One of the wrist motors drives its gear wheel from some way off, and the pinion has to bridge that distance. All positions are from the motor's mounting face.

- Motor shaft: 19 mm, shoulder at 5, end at 35, with a 6 mm key and an M6 thread in its end.
- Wheel: module 1.5, 52 teeth, 20° pressure angle, 14 wide, from 66 to 80, on an axis 66 mm away.
- A ball bearing, 30 × 42 × 7, supports the pinion from 57 to 64. Its outer ring can slide.
- Another wheel's rim crosses in front at 88.
- Motor and pinion go in together through a 60 mm hole.

Peak torque is 8 N m, at up to 3,430 rpm, in grease. Quantity: 200 a year.

The centre distance fixes the teeth: 2 × 66 / 1.5 − 52 = 36. Their tips measure 57 mm and pass the 60 mm hole. The peak tooth force is only 8 / 0.027 = 300 N, so case-hardened 16MnCr5 is there for wear.

The teeth begin 31 mm beyond the shaft's end. The pinion therefore has a long hub, 29.5 mm across, that slides over the shaft to its shoulder. The bearing's seat, 30.01 mm and ground, lies just behind the teeth, with a 32 mm shoulder for the inner ring. The bearing slides over the hub without scraping.

A keyway is broached right through, and leaves about 2.4 mm of hub above it. A long M6 screw pulls the pinion against the shaft's shoulder. Its head and a 4 mm washer sit in a recess, 26 mm across and 10 deep, so nothing stands out toward the wheel in front.

The blank is turned, broached, hobbed and hardened, and then ground in the bore and on the bearing's seat.

CAD program (CadQuery, mm):

```python
"""J5 pinion."""

import math
import cadquery as cq

NIP = 0.01  # interference of a small bearing's ring, k5 or N7
LEAD = 0.5  # lead-in chamfer
COLLAR = 5  # a motor shaft's shoulder stands so far out

PRESSURE_ANGLE = 20
BACKLASH = 0.06
MODULE, TEETH = 1.5, 36
LOW, HIGH = 66, 80  # its teeth run from z = low to high; the first one points along +x
TIP = MODULE * (TEETH + 2) / 2

PINION_HUB = 29.5
PINION_RECESS = 10
BEARING_BORE, BEARING_WIDTH = 30, 7  # B6806
WASHER_OUTSIDE = 25
SHAFT = 19
KEY_WIDTH, KEY_HEIGHT, KEY_SUNK = 6, 6, 3.5  # DIN 6885


def flank(module, teeth, thinner):
    """(radius, half the tooth's angle) at the root, at the foot of the involute, half way up and at the tip."""
    involute = lambda a: math.tan(a) - a
    pitch, alpha = module * teeth / 2, math.radians(PRESSURE_ANGLE)
    base, root, tip = pitch * math.cos(alpha), pitch - 1.25 * module, pitch + module
    half = lambda r: (math.pi / 2 - thinner) / teeth + involute(alpha) - involute(math.acos(base / r))
    foot = max(base, root + 0.3 * module)
    return [(root, half(foot) + 0.2 * module / root), *((r, half(r)) for r in (foot, (foot + tip) / 2, tip))]


def polar(r, angle):
    return (r * math.cos(angle), r * math.sin(angle))


# A pinion on a long hub, drawn against the motor shaft's shoulder by an end screw
hub = PINION_HUB / 2
seat = (BEARING_BORE + NIP) / 2
shoulder = BEARING_BORE / 2 + 1
bore = SHAFT / 2
recess = (WASHER_OUTSIDE + 1) / 2
seat_low, seat_high = LOW - 3 - BEARING_WIDTH, LOW - 2
recess_floor = HIGH - PINION_RECESS
seat_lead = 0.4 * (seat - hub)
shoulder_lead = 0.4 * (shoulder - seat)

blank = (
    cq.Workplane("XZ")
    .polyline([
        (bore + LEAD, COLLAR),
        (hub - LEAD, COLLAR),
        (hub, COLLAR + LEAD),
        (hub, seat_low),
        (seat - seat_lead, seat_low),
        (seat, seat_low + seat_lead),
        (seat, seat_high),
        (shoulder - shoulder_lead, seat_high),
        (shoulder, seat_high + shoulder_lead),
        (shoulder, LOW),
        (TIP - LEAD, LOW),
        (TIP, LOW + LEAD),
        (TIP, HIGH - LEAD),
        (TIP - LEAD, HIGH),
        (recess + LEAD, HIGH),
        (recess, HIGH - LEAD),
        (recess, recess_floor),
        (bore + LEAD, recess_floor),
        (bore, recess_floor - LEAD),
        (bore, COLLAR + LEAD),
    ])
    .close()
    .revolve(360, (0, 0, 0), (0, 1, 0))
)

# The tooth gaps
step = math.pi / TEETH
profile = flank(MODULE, TEETH, BACKLASH)
left = [polar(r, 2 * step - half) for r, half in profile]
right = [polar(r, half) for r, half in profile]
gap = (
    cq.Workplane("XY", origin=(0, 0, LOW))
    .moveTo(*left[1])
    .lineTo(*left[0])
    .lineTo(*right[0])
    .lineTo(*right[1])
    .threePointArc(right[2], right[3])
    .lineTo(*polar(TIP + MODULE, step))
    .lineTo(*left[3])
    .threePointArc(left[2], left[1])
    .close()
    .extrude(HIGH - LOW)
    .val()
)
gaps = cq.Workplane("XY").polarArray(0, 0, 360, TEETH).eachpoint(lambda loc: gap.moved(loc))

# The keyway
keyway_top = SHAFT / 2 + KEY_HEIGHT - KEY_SUNK + 0.3
keyway = (
    cq.Workplane("XY", origin=(0, 0, COLLAR))
    .box(keyway_top, KEY_WIDTH, HIGH - COLLAR, centered=(False, True, False))
)

result = blank.cut(gaps).cut(keyway)
```
